A television cabinet needs a member across the top of its back, hidden behind a thin panel. Datum: mid-length, the member's underside, and the cabinet's rear plane.

- Posts stand 955 apart. Each has a mortise 8 wide and 25 deep for a tenon from 8 to 24 up, centred 14 in.
- The cabinet top lies 30 up. Four 3.5 x 50 wood screws hold it from below, at ±140 and ±420 along. They enter its oak edge 23.5 in, leaning 15° so that the driver comes from behind the cabinet, clear of the shelves.
- Three battens under the top, at 0 and ±235 along, end 38 in and must rest on this member.
- Two upright dividers below, at ±235, each take a 3.5 x 50 screw from above, 37.5 in.
- A 6 mm back panel fills the first 6 mm, with 3 x 16 screws at ±120 and ±360 along, 15 up.
- Its share of the load is 100 N, spread; sag under 3 mm.
- Dry indoor air; low cost matters. 1,500 a year.

This rail is out of sight in normal use, so pine does the job for less than a hardwood. It is planed to 30 high and 44 deep, then tenoned and bored on the router.

The depth runs from the back panel, 6 mm in, to 50 mm in, which gives each batten 12 mm to rest on. Taken alone, the section sags 5 x 100 x 955³ / (384 x 9000 x 99,000) = 1.3 mm.

The tenons are 24 long, 16 high and 7.8 thick, leaving 0.2 mm for glue in the mortise's width and 1 mm at its bottom. The four holes for the top's screws lean 15° and start 15.5 mm in at the underside, so they come out 23.5 mm in at the top. Their countersinks put the heads 1 mm inside the wood. The two divider screws are countersunk in the upper face, so the top lies flat over them. Pilots for the back panel are 2.1 mm across and 11 deep.

CAD program (OpenSCAD, mm):

```openscad
// Upper rear rail.

$fn = 96;

HEIGHT = 550;
CASE_W = 1095;
CASE_D = 405;
STOCK = 22; // thickness of the frames
POST = 70;
UPPER_RAIL = 30;
RAIL_DEPTH = 50; // from the cabinet's rear plane to the rail's front, which carries the top's battens
BAY_W = 455;
DIVIDER_T = 15;
THIN = 6;
TOP_T = 40;
MORTISE = 8;
TENON_L = 24;
SHOULDER = 6;
GROOVE = 8;
FIT = 0.2; // room for glue beside a tenon or tongue
SPARE = 1; // and at its tip
CASE_SCREW = [3.5, 50];
SMALL_SCREW = [3, 16];
PILOT = 0.7; // a pilot is 0.7 d
CLEAR = 0.5; // a clearance hole d + 0.5
TOP_SCREW_X = [-420, -140, 140, 420];
TOP_SCREW_Y = 187;
SKEW = 15; // the top's screws lean, so that a driver passes the shelves
SINK = 1; // their heads lie so far inside the rail
MOUTH = 2; // and their countersinks begin so far outside it
RAIL_SCREW_Y = 165;
BACK_SCREW_X = [-360, -120, 120, 360];
HANDS = [-1, 1];
CASE_H = HEIGHT - TOP_T;
HEAD = CASE_H - UPPER_RAIL;
SPAN = CASE_W - 2 * POST;
DIVIDER_X = (BAY_W + DIVIDER_T) / 2;
UPPER_TENON_Y = [GROOVE, UPPER_RAIL - SHOULDER];
BACK_ROW = CASE_H - UPPER_RAIL / 2;
EPS = 0.01;

// Diameter and depth of the pilot for a screw that has passed through so much.
function pilot(screw, through) = [screw[0] * PILOT, screw[1] - through + SPARE];

// A hole down from z = 0
module hole(d, depth) {
    translate([0, 0, -depth])
        cylinder(h = depth + EPS, d = d);
}

// A clearance hole through the rail with a 90 degree countersink of radius r at z = 0
module csk_hole(d, r) {
    hole(d, 2 * UPPER_RAIL);
    translate([0, 0, -r])
        cylinder(h = r + EPS, r1 = 0, r2 = r + EPS);
}

difference() {
    union() {
        // A planed strip along x that stands on y = 0, set in by the thickness of the back
        translate([-SPAN / 2, 0, -RAIL_DEPTH])
            cube([SPAN, UPPER_RAIL, RAIL_DEPTH - THIN]);

        // A tenon is centred in the thickness that rail and stile share
        translate([0, (UPPER_TENON_Y[0] + UPPER_TENON_Y[1]) / 2, -(THIN + STOCK) / 2])
            cube([SPAN + 2 * TENON_L, UPPER_TENON_Y[1] - UPPER_TENON_Y[0], MORTISE - FIT], center = true);
    }

    // Leaning screws for the top
    for (x = TOP_SCREW_X)
        translate([x, 0, TOP_SCREW_Y - CASE_D / 2])
            rotate([90 - SKEW, 0, 0])
                translate([0, 0, MOUTH])
                    csk_hole(CASE_SCREW[0] + CLEAR, CASE_SCREW[0] + SINK + MOUTH);

    // Screws down into the dividers
    for (hand = HANDS)
        translate([hand * DIVIDER_X, UPPER_RAIL, RAIL_SCREW_Y - CASE_D / 2])
            rotate([-90, 0, 0])
                csk_hole(CASE_SCREW[0] + CLEAR, CASE_SCREW[0]);

    // Pilots for the screws of the back
    back_pilot = pilot(SMALL_SCREW, THIN);
    for (x = BACK_SCREW_X)
        translate([x, BACK_ROW - HEAD, -THIN])
            hole(back_pilot[0], back_pilot[1]);
}
```
